This bracket carries a robot's arm: it joins the drive that swings the arm forward to the drive that lifts it sideways. One piece must serve left and right.

- Datum: middle of the first drive's output face; z points outward.
- First drive: 32 mm pilot, a 4 mm dowel and six M4 screws on a 50 mm circle.
- Second drive: 72 mm across, its axis fore and aft, crossing z at 53 mm. Its output is 28 mm in front of the datum and its rear face 27 mm behind. The rear has a 48 mm pilot and six M3 screws on a 64 mm circle.
- A 2 mm cable runs from the first drive's centre to the second drive's rear.
- Shoulder cover: two M3 screws from behind, 5 mm out from the datum, 14 and 24 mm to one side of the axis. That side changes over between left and right.
- Room near the output face: 30.6 mm in front, 42 mm behind.
- Torque: 30 N m held, 157 N m peak.
- 60 a year.

The two mounting faces stand at right angles, so the bracket is an L: an 8 mm base on the first drive and a 7 mm cheek behind the second. Milled from one block of 7075-T6, it has no bolted corner to slip.

Peak torque twists the cheek. A 6.5 mm slot for the cable runs from the pilot, round the corner and up the cheek, so the weakest section is two strips of 26.75 × 7 mm. Each takes half the torque, and a rectangle of that shape has a factor of 3.58: 3.58 × 78,500/(26.75 × 7²) = 214 MPa, against about 290 MPa shear yield. The held 30 N m gives 41 MPa.

The base is 60 mm wide with a round front of 30 mm radius, just inside the room in front. Two of the M4 counterbores lie beside the cheek. They are opened to 9 mm, because only a thicker cutter reaches that far down.

Four cover threads instead of two, mirrored about the middle, make the piece fit both shoulders.

The model, in CadQuery:

```python
"""Shoulder bracket."""

import math
import cadquery as cq

LEAD_IN = 0.3
PRESS = 0.02
CLEAR = {3: 3.4, 4: 4.5}  # ISO 273 medium
SINK = {3: 6, 4: 8}  # counterbores
PITCH = {3: 0.5}
STOUT = dict(rear=55, rim_d=48, plate_t=7, rear_screws=(3, 12, 6, 64))
MEDIUM = dict(pilot=32, plate_t=8, link_screws=(4, 10, 8, 50))
SHOULDER_FACE = 28  # output face of a crosswise module from the limb's middle
SHOULDER_FLANGE = 53
CABLE_WAY = 6.5
SHOULDER_DISC = 30
RING_D = 72
COVER_SCREW = (3, 10)
BOSS_FLOOR = 3
POSTS = [(-48, 14), (-48, 24)]

t = MEDIUM["plate_t"]
seat = SHOULDER_FACE - STOUT["rear"]
corner = seat - STOUT["plate_t"]
link_d, link_r = MEDIUM["link_screws"][0], MEDIUM["link_screws"][3] / 2
rear_d, rear_count, rear_r = STOUT["rear_screws"][0], STOUT["rear_screws"][2], STOUT["rear_screws"][3] / 2


def link_places(*angles):
    """The output's holes: the dowel's is at +y; the place at -y is left to the cable."""
    return [(link_r * math.cos(math.radians(a)), link_r * math.sin(math.radians(a))) for a in angles]


# The plate on the pitch module's output, with its pilot and dowel holes
plate = (
    cq.Workplane("XY")
    .moveTo(-SHOULDER_DISC, corner)
    .lineTo(SHOULDER_DISC, corner)
    .lineTo(SHOULDER_DISC, 0)
    .threePointArc((0, SHOULDER_DISC), (-SHOULDER_DISC, 0))
    .close()
    .moveTo(0, 0).circle(MEDIUM["pilot"] / 2)
    .moveTo(0, link_r).circle((link_d + PRESS) / 2)
    .extrude(t)
    .faces("<Z").edges("%CIRCLE").filter(lambda e: e.radius() < 20)
    .chamfer(LEAD_IN)
)

# The cheek behind the roll module: a round eye whose flanks run down to the plate
eye_r = RING_D / 2
ray = math.hypot(SHOULDER_DISC, SHOULDER_FLANGE - t)
flank = math.sqrt(ray**2 - eye_r**2)
angle = math.atan2(SHOULDER_FLANGE - t, -SHOULDER_DISC) - math.asin(eye_r / ray)
flank_x = SHOULDER_DISC + flank * math.cos(angle)
flank_z = t + flank * math.sin(angle)
cheek = (
    cq.Workplane("XZ", origin=(0, seat, 0))
    .moveTo(-SHOULDER_DISC, t)
    .lineTo(SHOULDER_DISC, t)
    .lineTo(flank_x, flank_z)
    .threePointArc((0, SHOULDER_FLANGE + eye_r), (-flank_x, flank_z))
    .close()
    .moveTo(0, SHOULDER_FLANGE).circle(STOUT["rim_d"] / 2)
    .extrude(STOUT["plate_t"])
    .faces(">Y").edges("%CIRCLE").filter(lambda e: e.radius() < 30)
    .chamfer(LEAD_IN)
)

piece = plate.union(cheek)

# Counterbored screw holes; only a thicker counterbore reaches down past the cheek
piece = (
    piece.copyWorkplane(cq.Workplane("XY", origin=(0, 0, t)))
    .pushPoints(link_places(0, 45, 135, 180))
    .cboreHole(CLEAR[link_d], SINK[link_d], link_d + 0.2)
)
piece = (
    piece.copyWorkplane(cq.Workplane("XY", origin=(0, 0, t)))
    .pushPoints(link_places(225, 315))
    .cboreHole(CLEAR[link_d], SINK[link_d] + 1, link_d + 0.2)
)
piece = (
    piece.copyWorkplane(cq.Workplane("XZ", origin=(0, corner, SHOULDER_FLANGE)))
    .polarArray(rear_r, 0, 360, rear_count)
    .cboreHole(CLEAR[rear_d], SINK[rear_d], rear_d + 0.2)
)

# A slot from the pilot, through the base and round the corner, up the cheek
way_top = SHOULDER_FLANGE - STOUT["rim_d"] / 2 - 2.5
base_slot = (
    cq.Workplane("XY", origin=(0, 0, -1))
    .center(0, (corner - CABLE_WAY) / 2)
    .rect(CABLE_WAY, CABLE_WAY - corner)
    .extrude(t + 1)
)
cheek_slot = (
    cq.Workplane("XZ", origin=(0, seat, 0))
    .center(0, (way_top - CABLE_WAY) / 2)
    .slot2D(way_top + CABLE_WAY, CABLE_WAY, 90)
    .extrude(STOUT["plate_t"] + 1)
)
piece = piece.cut(base_slot).cut(cheek_slot)

# Blind threads for the cover's screws: tapped two pitches further, and drilled two more
d = COVER_SCREW[0]
full, core = COVER_SCREW[1] - BOSS_FLOOR + 2 * PITCH[d], d - PITCH[d]
drilled = full + 2 * PITCH[d]
thread = (
    cq.Workplane("XY")
    .polyline([(0, 0), (d / 2, 0), (d / 2, full), (core / 2, full), (core / 2, drilled), (0, drilled + 0.3 * core)])
    .close()
    .revolve(360, (0, 0, 0), (0, 1, 0))
)
for x, z in POSTS:
    for side in (1, -1):
        piece = piece.cut(thread.translate((side * z, corner, SHOULDER_FLANGE + x)))

result = piece
```
